Fixed top member of a drone's camera gimbal. Datum: pan axis and the pan motor's mounting face, x to the tail, z up, mm.

- Pan motor below: 14 mm spigot 1.5 high, M2.5 threads on a 20 circle, lead at radius 10.8.
- Encoder board and cover above, 46 across, seated at z 6, with M2.5 screws at y ±17. A 15 mm magnet turns at the board's middle from z 5.6 up.
- Hangs from four soft mounts with M3 threads, lower faces at z 6: (-16, ±26), (33, ±36).
- Two fixed 6 mm posts pass at (8, ±42), with 16 mm washers below. The base needs 3 mm of free movement around them, and the washers must catch it.
- An upright 5 mm pin turns with the camera at radius 31.5, pointing aft at centre. It must stop at 46 degrees each way, against 0.4 N m.
- The camera side weighs 10.2 N, acting at x -37.

60 a year.

The load hangs ahead of all four mounts, so the front pair pulls 10.2 × 70 / 49 = 14.6 N and the rear pair is pressed. These are small forces. What needs care is the motor's seat, which sets the pan axis and the encoder's distance.

So the part is milled from 6061 in two thicknesses: a 46 mm disc of 6 mm around the motor, and a 2 mm flange, 63 by 104, out to the mounts. The disc has a through bore for the spigot. A 29 mm pocket on top, 2.5 deep, sinks the screw heads under the board and clears the magnet.

The pan stops cost no extra piece. An arc slot 8 mm wide lets the pin run, and its ends meet the pin at 46 degrees. There 0.4 N m gives only 13 N. Holes of 12 mm leave 3 mm around the posts, yet the 16 mm washers can't pass them.

The model, in build123d:

```python
"""Gimbal base."""

import math
from build123d import *

PLATE_T = 2
CLEAR = {2.5: 2.9, 3: 3.4}  # clearance holes
LEAD_IN = 0.3
PAN_X = -128
YOKE_X = -121
BIG_MOTOR = (46.5, 21.5)
PAN_STOP = 46
WALL_T = 6
SEAT_D = 46
STATOR_PCD = 20
STATOR_PILOT = 14
SEAT_POCKET, SEAT_POCKET_H, SEAT_LEAD = 29, 2.5, (10.8, 5.2)  # the lead's hole passes the motor's plug
CAP_SCREW = 17
PAN_REACH = YOKE_X + BIG_MOTOR[1] + WALL_T / 2 - PAN_X
PAN_PIN = (5, 45)
PAN_SLOT_W = 8
MOUNT_PLACES, SAFETY_PLACE = ((-144, 26), (-95, 36)), (-120, 42)  # the front pair stands as near the camera as the nose allows
SAFETY_HOLE = 12
BASE_ARM_T, BASE_OUTLINE = PLATE_T, ((-24, 15), (-21, 30), (3, 52), (14, 52), (39, 41), (39, 10))  # half of it, from the pan axis
UP = (Align.CENTER, Align.CENTER, Align.MIN)


def both_sides(points):
    return [(x, side * y) for x, y in points for side in (1, -1)]


def bolt_circle(pcd, count=4, start=45):
    return [(pcd / 2 * math.cos(a), pcd / 2 * math.sin(a)) for a in (math.radians(start + 360 * k / count) for k in range(count))]


def half_section(points):
    """A turned piece's half section from (radius, z) corners."""
    with BuildSketch(Plane.XZ) as section:
        Polygon(*points, align=None)
    return section.sketch


def discs(points, d, z=0):
    with BuildSketch(Plane.XY.offset(z)) as sketch:
        with Locations(*points):
            Circle(d / 2)
    return sketch.sketch


def lead_in(d, z, inward):
    """The chamfer at the mouth of a bore, which runs from z upward (1) or downward (-1)."""
    with BuildPart() as cone:
        revolve(half_section([(0, z), (d / 2 + LEAD_IN, z), (d / 2, z + inward * LEAD_IN), (0, z + inward * LEAD_IN)]), Axis.Z)
    return cone.part


CAP_HOLES = both_sides([(0, CAP_SCREW)])
MOUNTS, SAFETY_POSTS = both_sides(MOUNT_PLACES), both_sides([SAFETY_PLACE])
MOUNT_HOLES, SAFETY_HOLES = ([(x - PAN_X, y) for x, y in points] for points in (MOUNTS, SAFETY_POSTS))


def arc_slot(width, angle, z):
    """About the pan axis, where the pan arm's pin runs."""
    with BuildSketch(Plane.XY.offset(z)) as slot:
        with BuildLine():
            arc = CenterArc((0, 0), PAN_REACH, -angle, 2 * angle)
        SlotArc(arc, width)
    return slot.sketch


def stator_seat():
    """What is cut from a wall to take a motor on z = 0 and its axis board on the other face."""
    with BuildPart() as cut:
        extrude(discs([(0, 0)], STATOR_PILOT), WALL_T)
        add(lead_in(STATOR_PILOT, 0, 1))
        extrude(discs([(0, 0)], SEAT_POCKET, WALL_T), -SEAT_POCKET_H)
        extrude(discs(bolt_circle(STATOR_PCD), CLEAR[2.5]), WALL_T)
        extrude(discs([(SEAT_LEAD[0], 0)], SEAT_LEAD[1]), WALL_T)
        extrude(discs(CAP_HOLES, 2.5), WALL_T)
    return cut.part


def gimbal_base_plan():
    with BuildSketch() as plan:
        Polygon(*[(x, -y) for x, y in BASE_OUTLINE], *BASE_OUTLINE[::-1], align=None)
        fillet(plan.vertices(), 6)
    return plan.sketch


def pan_slot():
    """Its ends are the pan stops."""
    return arc_slot(PAN_SLOT_W, PAN_STOP - 2 * math.degrees(math.asin((PAN_SLOT_W - PAN_PIN[0]) / 4 / PAN_REACH)), 0)


with BuildPart() as base:
    extrude(Pos(0, 0, WALL_T - BASE_ARM_T) * gimbal_base_plan(), BASE_ARM_T)
    Cylinder(SEAT_D / 2, WALL_T, align=UP)
    add(stator_seat(), mode=Mode.SUBTRACT)
    extrude(pan_slot(), WALL_T, dir=(0, 0, 1), mode=Mode.SUBTRACT)
    extrude(discs(MOUNT_HOLES, CLEAR[3]), WALL_T, mode=Mode.SUBTRACT)
    extrude(discs(SAFETY_HOLES, SAFETY_HOLE), WALL_T, mode=Mode.SUBTRACT)

result = base.part
```
